- The track for one side of a pool robot, which drives on tile, liner and concrete and climbs wet walls.
- Datum: front wheel axis; x forward, z up; widths measured from the robot's middle plane.
- Front wheel: radius 61.5, with 36 sprocket teeth, 4 mm wide, between radii 53.4 and 61.2. They lie in a groove from 180 to 191 mm, free down to a radius of 54.1. The groove's outer wall is a snap-on cap that can be pried off, here and on the idler.
- Rear idler: axis 323 mm behind and 24.5 mm lower, radius 38.4, with the same groove, free down to a radius of 29.6.
- Side plate inboard: up to 158.5 mm. Room outboard: to 197 mm.
- The axles are fixed; nothing adjusts the tension. A dealer must get the track on and off by hand.
- Pull: 3.3 N m at the wheel, about 52 N. Weight: up to 85 N per track out of the water.
- Sand, chlorine, salt, sun.
- 80,000 a year.

With fixed axles the track itself must supply the tension, so it is elastic and slightly short. Along mid-band the path round both wheels is 973 mm. Eighty-eight teeth at the wheel's 11 mm pitch come closest. The free loop is moulded 7 mm short, a stretch of 0.7%. At a modulus of about 26 MPa this puts some 20 N into each of the two runs, so with the caps off it takes a pull of about 40 N and can be done by hand.

TPU resists abrasion by sand. It must be a polyether grade, as polyester ones break down in warm water, stabilised against sun and of about 85 Shore A, which gives that modulus. The loop is moulded endless, as a joint would be its weakest point, and in the shape of its path. The tool parts through the row of teeth.

The band is 35 mm wide and 3 mm thick; 52 N on that section is 0.5 MPa. The inner teeth are 10 mm wide in the 11 mm groove, so they also guide the track sideways. At 7 mm high they still clear the wheel's core by 0.4 mm and the idler's by 1.8 mm.

Outside, 44 cross ribs, 3.5 mm high, grip the floor. One stands at every second tooth.

The part in CadQuery (millimetres):

```python
"""Track, in its free shape. x points forward, y up and z outward from the robot's middle plane; the origin is the middle of the front bend, 1.4 behind the front wheel's axis."""

import math
import cadquery as cq

FRONT = (146, 68)
REAR = (-177, 43.5)
WHEEL_R, IDLER_R = 61.5, 37
TRACK_TEETH = 88
TRACK_RIBS = 44
TRACK_IN, TRACK_OUT, BAND, RIB_H = 159.5, 194.5, 3, 3.5
TRACK_NIP = 1.4  # the free loop lies this far inside wheel and idler: it is 7 short, and stretches on with 20 N in each run
TOOTH_IN, TOOTH_OUT, TOOTH_H = 180.5, 190.5, 7


def polar(r, degrees, about=(0, 0)):
    return about[0] + r * math.cos(math.radians(degrees)), about[1] + r * math.sin(math.radians(degrees))


def bearing(a, b):
    """The direction from a to b, in degrees."""
    return math.degrees(math.atan2(b[1] - a[1], b[0] - a[0]))


TRACK_AT = (FRONT[0] - TRACK_NIP, FRONT[1])
TRACK_TURN = 2 * bearing(REAR, TRACK_AT)  # the left track is the right one turned over


def track_line(out):
    """The free loop, that far outside its inner face; about the middle of its front bend."""
    rear = (REAR[0] - TRACK_AT[0], REAR[1] - TRACK_AT[1])
    top = TRACK_TURN + 90
    a, b = WHEEL_R + out, IDLER_R + out
    return (
        cq.Workplane("XY", origin=(0, 0, TRACK_IN))
        .moveTo(*polar(a, -90))
        .threePointArc(polar(a, 0), polar(a, top))
        .lineTo(*polar(b, top, rear))
        .threePointArc(polar(b, 180, rear), polar(b, 270, rear))
        .lineTo(*polar(a, -90))
    )


def along_track(count):
    """Evenly spaced places on the band's middle line, y pointing inward."""
    edges, places = track_line(BAND / 2).ctx.pendingEdges, []
    for k in range(count):
        s = k * sum(e.Length() for e in edges) / count
        for edge in edges:
            if s <= edge.Length():
                break
            s -= edge.Length()
        p, t = edge.positionAt(s / edge.Length()), edge.tangentAt(s / edge.Length())
        places.append(cq.Location(cq.Vector(p.x, p.y, 0), cq.Vector(0, 0, 1), bearing((0, 0), (t.x, t.y))))
    return places


half = BAND / 2
width = TRACK_OUT - TRACK_IN

band = track_line(BAND).wire().extrude(width).cut(track_line(0).wire().extrude(width))

rib = (
    cq.Workplane("XY", origin=(0, 0, TRACK_IN))
    .polyline([(-5.6, 0), (-5.2, -half + 0.3), (-2.6, -half - 1), (-1.2, -half - RIB_H), (1.2, -half - RIB_H), (2.6, -half - 1), (5.2, -half + 0.3), (5.6, 0)])
    .close()
    .extrude(width)
    .val()
)
ribs = cq.Workplane("XY").pushPoints(along_track(TRACK_RIBS)).eachpoint(lambda place: rib.moved(place))

tooth = (
    cq.Workplane("XY", origin=(0, 0, TOOTH_IN))
    .polyline([(-2.4, 0), (2.4, 0), (1.2, half + TOOTH_H), (-1.2, half + TOOTH_H)])
    .close()
    .extrude(TOOTH_OUT - TOOTH_IN)
    .val()
)
teeth = cq.Workplane("XY").pushPoints(along_track(TRACK_TEETH)).eachpoint(lambda place: tooth.moved(place))

result = band.union(ribs).union(teeth)
```
